The front wall of a router's rising head carries the spindle clamp outside and the guide rails inside. Datum: the centre of its front face; x right, y back, z up.
- Rails, 15 wide and 220 long, at x ±35 from z -134 to 86, soles at y 10; M4 screws at z -114, -54, 6 and 66.
- Clamp, on the front: M5 threads at x ±16, z -64 and -100; 5 mm pins at x 0, z -60 and -104.
- End plates at z ±134: M5 screws at x ±12 and ±48, pins at x ±34, all at y 6.
- Side sheets at x ±54: M4 screws at y 6, z -54 and 91.
- A 3 mm switch lead passes between this wall and the moving carriage, from z -114 to 84. An M4 clip screw holds it at x -42, z 128.

The cutter's tip, at z -182, takes 100 N. The lower guide blocks come no higher than z -15. Output: 40 a year.

Whatever squares the rails to the clamp squares the cutter to the work, so both rail seats and the clamp's pin holes are milled in one set-up. The plate is 6061, 108 x 268 x 12 mm.

The seats are 2 mm deep and 16 mm wide. The right rail lies against the inner edge of its seat; the left one has 0.5 mm on each side and is set parallel to it. The M4 threads go through the remaining 10 mm.

Bending is worst at the lower blocks: 100 N x 167 mm = 16.7 N m. On a section taken as 96 x 10 mm that is about 10 MPa.

The lead lies in a groove 4 mm wide and 3.5 mm deep at x -7.5. There it fits between the clamp's pins and the counterbores of its screws. Those counterbores are 5.5 mm deep, so the heads stay out of the carriage's way.

The model, in build123d:

```python
"""Head front."""

from typing import NamedTuple
from build123d import *

UP = (0, 0, 1)
FORE = (0, -1, 0)
AFT = (0, 1, 0)
BOTH = (-1, 1)
BELOW = (Align.CENTER, Align.CENTER, Align.MAX)
PITCH = {3: 0.5, 4: 0.7, 5: 0.8, 6: 1, 8: 1.25}  # ISO 261 coarse
TAP_DRILL = {3: 2.5, 4: 3.3, 5: 4.2, 6: 5, 8: 6.8}
CLEARANCE = {3: 3.4, 4: 4.5, 5: 5.5, 6: 6.6, 8: 9}  # ISO 273 medium
COUNTERBORE = {3: 6, 4: 8, 5: 9.5, 6: 11, 8: 14}
LEAD_IN = 0.5
DOWEL_D, DOWEL_L = 5, 16  # ISO 2338


class Guide(NamedTuple):
    """A profile rail with its short block; heights count from the rail's sole."""
    rail_w: float
    rail_h: float
    screw: int
    bolt_hole: float
    head: float
    sunk: float
    block_l: float
    steel_l: float
    block_w: float
    top: float
    gap: float
    holes: float
    thread_l: float


GUIDE_15 = Guide(15, 12.5, 4, 4.5, 7.5, 5.3, 40, 26, 34, 24, 4.5, 26, 6.5)
RAIL_PITCH = 60
RAIL_SEAT = 2
SEAT_PLAY = 0.5
PLATE_T = 15  # the head's end plates
LEAD_GROOVE_W = 4
LEAD_GROOVE_DEPTH = 3.5
BEAM_Y = 660
HEAD_W = 112
HEAD_DEPTH = 58
HEAD_TOP = 443
HEAD_BOTTOM = 145
FRONT_T = 12
CARRIAGE_FRONT = BEAM_Y - 2 - FRONT_T
HEAD_Y, HEAD_FRONT_T, HEAD_SIDE_T = CARRIAGE_FRONT - 1 - HEAD_DEPTH, 12, 2
HEAD_IN_W, HEAD_IN_H = HEAD_W - 2 * HEAD_SIDE_T, HEAD_TOP - HEAD_BOTTOM - 2 * PLATE_T
Z_RAIL_L = 220
Z_RAIL_X = 35
Z_RAIL_Y, Z_RAIL_Z = HEAD_Y + HEAD_FRONT_T - RAIL_SEAT, HEAD_BOTTOM + PLATE_T + Z_RAIL_L / 2
HEAD_SCREW_X = (-48, -12, 12, 48)
HEAD_DOWEL_X = 34
SIDE_SCREW_Z = (240, 385)
HEAD_GROOVE_X = -7.5
HEAD_GROOVE_Z = (180, 378)
FACE_SCREW = (-42, 422)
CLAMP_H = 60
CLAMP_TOP = 242
CLAMP_Z = CLAMP_TOP - CLAMP_H / 2
SADDLE_SCREW = (16, 18)
SADDLE_DOWEL_Z = 22


class Holes(NamedTuple):
    """A pattern of like holes: kind is drill, tap, ream or bore. head without sunk is a countersink."""
    kind: str
    d: float
    depth: float
    into: tuple
    at: list
    through: bool = False
    head: float = 0
    sunk: float = 0

    @property
    def pilot(self):
        """Diameter and depth of the drill that goes before a tap or reamer."""
        if self.kind == "tap":
            return TAP_DRILL[self.d], self.depth + (0 if self.through else round(2 * PITCH[self.d], 1))
        return round(self.d - 0.2, 1), self.depth + (0 if self.through else 0.6)


def tapped(size, depth, into, at, through=False):
    return Holes("tap", size, depth, into, at, through)


def cleared(size, depth, into, at, sunk=0):
    return Holes("drill", CLEARANCE[size], depth, into, at, True, COUNTERBORE[size] if sunk else 0, sunk)


def dowelled(into, at, depth=DOWEL_L / 2):
    return Holes("ream", DOWEL_D, depth, into, at)


def mouths(holes, down=0):
    """A place at each hole of a pattern, with z pointing out of it."""
    return [Plane(Vector(p) + Vector(holes.into) * down, z_dir=-Vector(holes.into)).location for p in holes.at]


def cut_holes(table):
    """Cuts a table of hole patterns into the part that is being built."""
    for holes in table.values():
        with Locations(*mouths(holes)):
            Cylinder(holes.d / 2, holes.depth, align=BELOW, mode=Mode.SUBTRACT)
            if holes.kind in ("tap", "ream") and not holes.through:
                Cylinder(holes.pilot[0] / 2, holes.pilot[1], align=BELOW, mode=Mode.SUBTRACT)
            if holes.kind in ("ream", "bore"):
                Cone(holes.d / 2, holes.d / 2 + LEAD_IN, LEAD_IN, align=BELOW, mode=Mode.SUBTRACT)
            if holes.sunk:
                Cylinder(holes.head / 2, holes.sunk, align=BELOW, mode=Mode.SUBTRACT)
            elif holes.head:
                Cone(holes.d / 2, holes.head / 2, (holes.head - holes.d) / 2, align=BELOW, mode=Mode.SUBTRACT)


def rail_screws(length):
    """Their places along a rail, from its middle."""
    count = round(length / RAIL_PITCH)
    return [(k - (count - 1) / 2) * RAIL_PITCH for k in range(count)]


def rail_seats(half_pitch, length):
    """Two grooves along x; the rail at +y lies against the inner edge of its own."""
    with BuildSketch() as grooves:
        with Locations((0, half_pitch + SEAT_PLAY), (0, -half_pitch)):
            RectangleRounded(length + 20, GUIDE_15.rail_w + 2 * SEAT_PLAY, 5.5)
    return grooves.sketch


HEAD_Z = (HEAD_TOP + HEAD_BOTTOM) / 2
HEAD_FRONT_HOLES = {
    "saddle screws": cleared(5, HEAD_FRONT_T, FORE, [(a * SADDLE_SCREW[0], HEAD_FRONT_T, CLAMP_Z + b * SADDLE_SCREW[1] - HEAD_Z) for a in BOTH for b in BOTH], 5.5),
    "saddle dowels": Holes("ream", DOWEL_D, HEAD_FRONT_T, AFT, [(0, 0, CLAMP_Z + s * SADDLE_DOWEL_Z - HEAD_Z) for s in BOTH], True),
    "rail screws": tapped(4, HEAD_FRONT_T - RAIL_SEAT, FORE, [(s * Z_RAIL_X, Z_RAIL_Y - HEAD_Y, Z_RAIL_Z + z - HEAD_Z) for s in BOTH for z in rail_screws(Z_RAIL_L)], True),
    "clip screw": tapped(4, HEAD_FRONT_T, FORE, [(FACE_SCREW[0], HEAD_FRONT_T, FACE_SCREW[1] - HEAD_Z)], True),
    **{f"{end} screws": tapped(5, 12, (0, 0, -s), [(x, HEAD_FRONT_T / 2, s * HEAD_IN_H / 2) for x in HEAD_SCREW_X]) for end, s in (("bottom", -1), ("top", 1))},
    **{f"{end} dowels": dowelled((0, 0, -s), [(k * HEAD_DOWEL_X, HEAD_FRONT_T / 2, s * HEAD_IN_H / 2) for k in BOTH]) for end, s in (("bottom", -1), ("top", 1))},
    **{f"{end} screws": tapped(4, 8, (-s, 0, 0), [(s * HEAD_IN_W / 2, HEAD_FRONT_T / 2, z - HEAD_Z) for z in SIDE_SCREW_Z]) for end, s in (("left", -1), ("right", 1))},
}


def head_seats():
    return Plane((0, HEAD_FRONT_T, Z_RAIL_Z - HEAD_Z), UP, AFT) * rail_seats(Z_RAIL_X, Z_RAIL_L)


def head_groove():
    """For the lower Z switch's lead."""
    with BuildSketch(Plane.XZ.offset(-HEAD_FRONT_T)) as groove:
        with Locations((HEAD_GROOVE_X, sum(HEAD_GROOVE_Z) / 2 - HEAD_Z)):
            SlotOverall(HEAD_GROOVE_Z[1] - HEAD_GROOVE_Z[0], LEAD_GROOVE_W, rotation=90)
    return groove.sketch


with BuildPart() as front:
    Box(HEAD_IN_W, HEAD_FRONT_T, HEAD_IN_H, align=(Align.CENTER, Align.MIN, Align.CENTER))
    extrude(head_seats(), RAIL_SEAT, dir=FORE, mode=Mode.SUBTRACT)
    extrude(head_groove(), LEAD_GROOVE_DEPTH, mode=Mode.SUBTRACT)
    cut_holes(HEAD_FRONT_HOLES)

result = front.part
```
